A robot's head nods on two short steel pins, 16 mm in diameter, and this part is the bearing of one of them; 200 are needed a year. It sits in a reamed 20 mm hole through an aluminium cheek 9.53 mm thick, where a motor's or sensor's centring spigot already fills the inner 2 mm of the same hole. Outside the cheek, the pin's shoulder, 22 mm across, stands 2.4 mm from the cheek's face and must not rub on aluminium. The head swings through 35° at no more than 30° a second, and a shove can put 200 N on one bearing, across the pin or along it.

Slow swinging through a small angle suits a plain bearing; a ball bearing would hardly fit between pin and hole. I turn a flanged bush from phosphor bronze bar, which runs on steel with little grease.

The sleeve is 7.03 mm long, so it ends 0.5 mm short of the spigot in the 9.53 mm cheek. Its outside is 20.04 mm, for a press fit. The bore is turned to 16.1 mm; pressing in closes it by about 0.03, which leaves 0.07 mm of play on the pin.

The flange is 2 mm thick and 24 mm across. It takes the sideways push and leaves 0.4 mm to the pin's shoulder. Across the pin, 200 N on about 16 x 7.6 mm is 1.6 MPa, which is low for bronze.

A 0.5 mm chamfer at the tail starts the bush in its hole, and one of 0.4 mm at the flange leads the pin in.

The part in CadQuery (millimetres):

```python
"""Trunnion bush."""

import cadquery as cq

T10 = 9.53
BUSH_PLAY, BUSH_PRESS = 0.1, 0.04  # pressing a bush in takes 0.03 of its play
TRUNNION_D = 16
TRUNNION_BUSH_D = 20
BUSH_FLANGE = 2
MOTOR_SPIGOT = 2  # it enters the bore that holds the bush, so that motor and trunnion are in line


def bush_profile(shaft, seat, length):
    """A flanged bush for a reamed seat; its flange stands on z = 0."""
    inner, outer = (shaft + BUSH_PLAY) / 2, (seat + BUSH_PRESS) / 2
    return [(inner + 0.4, BUSH_FLANGE), (outer + 2, BUSH_FLANGE), (outer + 2, 0), (outer, 0), (outer, 0.5 - length), (outer - 0.5, -length), (inner, -length), (inner, BUSH_FLANGE - 0.4)]


TRUNNION_BUSH = bush_profile(TRUNNION_D, TRUNNION_BUSH_D, T10 - MOTOR_SPIGOT - 0.5)

result = (
    cq.Workplane("XZ")
    .polyline(TRUNNION_BUSH)
    .close()
    .revolve(360, (0, 0, 0), (0, 1, 0))
)
```
